A cast, U-shaped channel carries three rotor arms at the back of a spraying drone. This part closes its open top. It has to stiffen the channel and keep spray off the power board inside.

Coordinates in mm from the aircraft's centre, x aft, y to either side:
- It lies on screw pads 2 mm above the rim and presses a 3 mm foam gasket to 2 mm.
- M4 screws at (253,42), (325,42), (253,105), (214,191.4), (276,168.2), (158,154), (184,129), (216,129), (315,127), (331,68), and mirrored.
- The battery lifts out through x<246, |y|<122.6; its side shoes reach |y|=129.6 at x=152–175.
- Arm hinges bolt to faces through (165,216) and (297,166); stay inside them.
- A lug stands up at x>323.5, |y|<36.
- The channel ends forward at x=165. Just ahead of it are the side beams, |y|=175–205, 2.1 mm above the rim, and on the right the battery's catch, x=153–165, which swings between y=130 and 143; keep clear of both.
- At 183 N per rotor the open channel would twist about 1.2° at the tail; allow 0.5°.
- Chemicals and hosing. 20,000 a year.

The channel twists because it is open, so what it needs on top is a plate that carries shear from wall to wall. A flat sheet does that without ribs. I use 1.5 mm 5052-H32, painted. With it screwed down I estimate 0.2° of twist at the tail, still to be tested.

The outline and all twenty holes are flat, so one compound die makes the part in a stroke. The holes are 4.3 mm, close on M4, so that the plate takes up load after little slip.

The edge stays just inside the hinge faces and steps round the tail's lug. Along the battery it runs at |y| = 136, clear of the shoes, but two tabs reach in to 123.4 mm to take the screws at y = 129. That leaves 0.8 mm beside the battery. Small ears at the front corners reach the screws at x = 158.

The model, in CadQuery:

```python
"""Rear lid. Closes the frame's channel into a box, which takes the arms' twist, and keeps the spray off the power board"""

from math import cos, radians, sin, tan
import cadquery as cq

ROTOR_X, ROTOR_Y = 515, 941
SWEEP, DIHEDRAL, SIDE_ARM = 20.5, 1, 782    # side arms: angle from abeam, climb, joint face to motor
BASE_H = 20
SEAT_WALL = 9
FRAME_END, BAY_X, BAY_Y, FRAME_BACK, SEAT_STOCK = 165, 248, 136, 330, 2.5
HOOK_EARS, COVER_EARS, LAMP_EAR = [(158, 154), (184, 129)], [(216, 129), (315, 127)], (331, 68)
LID_T = 1.5


def rounded(corners):
    """The corners (x, y, radius) of a polygon: each an arc's start, middle and end."""
    points, out = [cq.Vector(x, y) for x, y, _ in corners], []
    for k, (_, _, r) in enumerate(corners):
        p = points[k]
        u, v = (p - points[k - 1]).normalized(), (points[(k + 1) % len(points)] - p).normalized()
        turn = u.getAngle(v)
        run = r * tan(turn / 2)
        middle = p + (v - u).normalized() * (r / cos(turn / 2) - r)
        out.append([(q.x, q.y) for q in (p - u * run, middle, p + v * run)])
    return out


def outline(corners):
    """A closed wire: the polygon with rounded corners."""
    (start, middle, end), *others = rounded(corners)
    path = cq.Workplane("XY").moveTo(*start).threePointArc(middle, end)
    for start, middle, end in others:
        path = path.lineTo(*start).threePointArc(middle, end)
    return path.close()


def both_sides(half):
    """Points of the right side, followed by their mirror images."""
    return [*half, *((p[0], -p[1], *p[2:]) for p in half[::-1])]


SEAT_WAY = cq.Vector(
    sin(radians(SWEEP)) * cos(radians(DIHEDRAL)),
    cos(radians(SWEEP)) * cos(radians(DIHEDRAL)),
    sin(radians(DIHEDRAL)),
)
SEAT = cq.Vector(ROTOR_X, ROTOR_Y) - SEAT_WAY * (SIDE_ARM + BASE_H)
EARS = [*HOOK_EARS, *COVER_EARS, LAMP_EAR]


def seat_y(x, proud):
    """The line of the right hinge seat in plan, moved outward by proud."""
    return SEAT.y + (proud - (x - SEAT.x) * SEAT_WAY.x) / SEAT_WAY.y


LID_SCREWS = [(FRAME_BACK - 5, 42), (BAY_X + 5, 42), (BAY_X + 5, 105), *((x, seat_y(x, -5.7)) for x in (214, 276))]
LUG_FACE = FRAME_BACK + SEAT_STOCK - SEAT_WALL
LID_SEAT = [(FRAME_END, seat_y(FRAME_END, -1), 2), (297, seat_y(297, -1), 6)]
LID_RIM = [(FRAME_END, BAY_Y + 2, 1), (FRAME_END, 148, 2), (152, 148, 5), (152, 160, 5), (FRAME_END, 160, 2), *LID_SEAT,
           (322, 130, 8), (338, 66, 8), (FRAME_BACK, 36.5, 1), (LUG_FACE - 0.4, 36.5, 1)]
REAR_LID = both_sides([(BAY_X, BAY_Y, 14), (222, BAY_Y, 2), (222, 123.4, 5), (178, 123.4, 5), (178, BAY_Y, 2), *LID_RIM])
LID_HOLES = both_sides(EARS + LID_SCREWS)

result = (
    outline(REAR_LID)
    .extrude(LID_T)
    .faces(">Z")
    .workplane(origin=(0, 0, 0))
    .pushPoints(LID_HOLES)
    .hole(4.3)
)
```
